A mannequin's hollow thigh shell hangs on a square steel bar, 25 x 25 mm with corners rounded to 4 mm, and needs a support low down. Please design it; 400 a year.

Datum is the bar's centre. An M5 bolt comes forward through the bar's front wall on the centre line. Straight ahead, the shell's inner face is at 77 mm, where an M5 screw enters from outside. The shell also needs steadying at two more places, each through a stuck-on rubber pad 10 mm across and 3 mm thick. There its inner face passes 70.1 mm forward and 28 mm inboard, facing 30° inboard, and 72.9 mm forward and 27.9 mm outboard, facing 17° outboard.

The support must not turn on the bar. Someone dressing the figure may push the front of the shell sideways with 100 N. The leg swings all day in a shop window, so keep the weight down.

All contact points lie in one level plane, so a flat rib does the job: laser-cut from 10 mm 6061-T6 and anodised black.

A stem 9 mm wide runs from the bar to a nose at 77 mm, so the shell's screw pulls the wall straight onto metal. Both ends of the stem are tapped M5, 15 mm deep, with 2 mm of aluminium left on each side of the thread.

Near the front the rib spreads into two arms. Each ends in a flat 10 mm wide, set 3 mm behind the shell and square to it, at -30° and 17°. The pads then sit flat and stop the shell from rocking about its screw.

One bolt alone would let the rib turn. Two ears therefore reach 5 mm back along the bar's sides, with 0.4 mm play in all. The bar's rounded corners take up 4 mm of that reach, so the ears bear on the flat sides with their last 1 mm.

A 100 N push at the nose bends the stem with 100 x 64.5 = 6.5 N m. On 135 mm³ that is 48 MPa, well under this alloy's yield of about 240.

The model, in FreeCAD:

```python
"""Lower shell stay."""

import math

import FreeCAD as App
import Part
from FreeCAD import Vector

PITCH = {3: 0.5, 4: 0.7, 5: 0.8, 6: 1, 8: 1.25, 10: 1.5}
BAR = 25
STAY_T = 10
STAY_STEM = 9
STAY_EAR = 5
STAY_PLAY = 0.4
STAY_ARM = 60
STAY_TAP = 15
STAY_NOSE, STAY_PADS = (76.7, 77), ([(69, -27, -31), (68.5, 27, 31)], [(67.5, -26.5, -30), (70, 27, 17)])  # upper and lower stay, from the bar: forward, outward and a pad's angle
BUMPER_D = 10


def tap_drill(d):
    return round(d - PITCH[d] + 0.01, 1)


def drilled_depth(d, depth):
    return math.ceil(depth + 3 * PITCH[d])


def blind_thread(d, depth, place, direction):
    """A tapped hole from a place along a direction, with its deeper pilot hole."""
    thread = Part.makeCylinder(d / 2, depth, place, direction)
    pilot = Part.makeCylinder(tap_drill(d) / 2, drilled_depth(d, depth), place, direction)
    return thread.fuse(pilot)


def turned(point, angle):
    c, s = math.cos(math.radians(angle)), math.sin(math.radians(angle))
    return (point[0] * c - point[1] * s, point[0] * s + point[1] * c)


k = 1

arms = [[(u + a, v + b) for a, b in (turned((0, w * BUMPER_D / 2), angle) for w in (-1, 1))] for u, v, angle in STAY_PADS[k]]

stem = Part.makeBox(STAY_NOSE[k] - BAR / 2, STAY_STEM, STAY_T, Vector(BAR / 2, -STAY_STEM / 2, 0))

ears = Part.makeBox(2 * STAY_EAR, BAR + 2 * STAY_EAR, STAY_T, Vector(BAR / 2 - STAY_EAR, -BAR / 2 - STAY_EAR, 0))
ears = ears.makeFillet(2, [e for e in ears.Edges if e.BoundBox.ZLength > STAY_T / 2])

outline = [(STAY_ARM, arms[0][0][1]), *arms[0], *arms[1], (STAY_ARM, arms[1][1][1])]
points = [Vector(x, y, 0) for x, y in outline]
cross = Part.Face(Part.makePolygon(points + points[:1])).extrude(Vector(0, 0, STAY_T))

stay = stem.multiFuse([ears, cross]).removeSplitter()

saddle = Part.makeBox(BAR, BAR + STAY_PLAY, STAY_T, Vector(-BAR / 2, -(BAR + STAY_PLAY) / 2, 0))
stay = stay.cut(saddle)  # the saddle keeps it from turning

stay = stay.cut(blind_thread(5, STAY_TAP, Vector(STAY_NOSE[k], 0, STAY_T / 2), Vector(-1, 0, 0)))
stay = stay.cut(blind_thread(5, STAY_TAP, Vector(BAR / 2, 0, STAY_T / 2), Vector(1, 0, 0)))

result = stay.removeSplitter()
Part.show(result)
```
